Two people wheel a 665 kg machine by a hoop of 32 mm tube with a 3 mm wall, 508 mm tall, and each leg of the hoop needs a pad to stand on. The pad is held to a flat steel base by M8 screws at the corners of a 60 mm square centred on the leg, and the leg's centre is 45 mm from the base's edge. Allow for a 300 N push at the top, shared by the two legs. The machine is painted and used indoors, and 120 pads are needed a year.

Each leg brings at most 150 N × 508 mm = 76 N m to its pad. Across the 60 mm screw square that is 1.27 kN on a pair of screws.

The pad is an 84 mm square of 8 mm S235, laser cut, with the tube welded upright on its middle. It stays 3 mm inside the base's edge. Between the tube's wall and the screw line the plate bends over 14 mm: 17.8 N m on 896 mm³ gives 20 MPa.

The four holes are 9 mm, which leaves play for a hoop whose legs spring a little after bending. A 10 mm hole in the centre opens into the tube's bore, so that hot gas can escape while the joint is welded all round.

CAD program (CadQuery, mm):

```python
"""Push handle pad."""

import cadquery as cq

CLEAR = {4: 4.5, 5: 5.5, 6: 6.6, 8: 9, 10: 11, 12: 13.5, 16: 17.5, 20: 21}
PUSH_PAD_W, PUSH_PAD_T, PUSH_PAD_HOLES = 84, 8, 60

result = (
    cq.Workplane("XY")
    .box(PUSH_PAD_W, PUSH_PAD_W, PUSH_PAD_T, centered=(True, True, False))
    .edges("|Z")
    .fillet(5)
    .faces(">Z")
    .workplane(origin=(0, 0, PUSH_PAD_T))
    .rarray(PUSH_PAD_HOLES, PUSH_PAD_HOLES, 2, 2)
    .hole(CLEAR[8])
    .faces(">Z")
    .workplane(origin=(0, 0, PUSH_PAD_T))
    .hole(2 * 5)  # vents the tube
)
```
